On a 12 mm idler shaft in a robot's belt drive, two ball bearings must stay 8 mm apart, and a pulley hub must stay 8 mm above the upper one. I want the same ring for both gaps. The bearings' inner rings are 18.4 mm outside, and their outer rings, which stand still, begin at 18.6 mm. The hub is bored 18 mm and clamped to the shaft by a locking bush, 12 mm inside and 18 mm outside. The bush's flange lies on top of the hub, and its lower end, flush with the hub's underside, stands on the ring. The shaft is at most 12.01 mm where the ring slides on. It turns at up to 1,300 rpm with the bearings' inner rings and the hub. Load is light: the ring only keeps distance along the shaft. Indoors, with a trace of grease. The yearly number is 800.

The ring may touch only parts that turn with the shaft. At Ø17 it stays 0.7 mm inside the inner ring's edge, so it can't rub on the outer ring even when it sits off centre by its full play. The 12.1 mm bore slides over the shaft with 0.09 mm to spare.

Its length of 8 mm is the one size that matters, since it sets both gaps. The upper ring carries the locking bush, not the hub, whose 18 mm bore would slip over it; so hold the hub up against the bush's flange while the bush is tightened. The ends are flat, and the outer edges are broken 0.3 mm so that no burr holds a bearing off its seat.

It is turned from C45 bar and blackened against rust. With a wall of 2.45 mm, steel keeps its length under any push in assembly; a plastic ring could give as the upper bearing is pressed on, and leave the bearings too close.

The model, in build123d:

```python
"""Spacer."""

from build123d import *

BEARING = (12, 32, 10)  # 6201
SPACER_D, SPACER_L = 17, 8


def half_section(*points):
    """A sketch of (radius, z) points, to revolve about z."""
    with BuildSketch(Plane.XZ) as sketch:
        with BuildLine():
            Polyline(*points, close=True)
        make_face()
    return sketch.sketch


def turned(*points):
    with BuildPart() as part:
        revolve(half_section(*points), Axis.Z)
    return part.part


def sleeve(bore, outside, z0, z1, edge=0.3):
    """A ring with broken outer edges."""
    r = outside / 2
    return turned((bore / 2, z0), (r - edge, z0), (r, z0 + edge), (r, z1 - edge), (r - edge, z1), (bore / 2, z1))


with BuildPart() as part:
    add(sleeve(BEARING[0] + 0.1, SPACER_D, 0, SPACER_L))

result = part.part
```
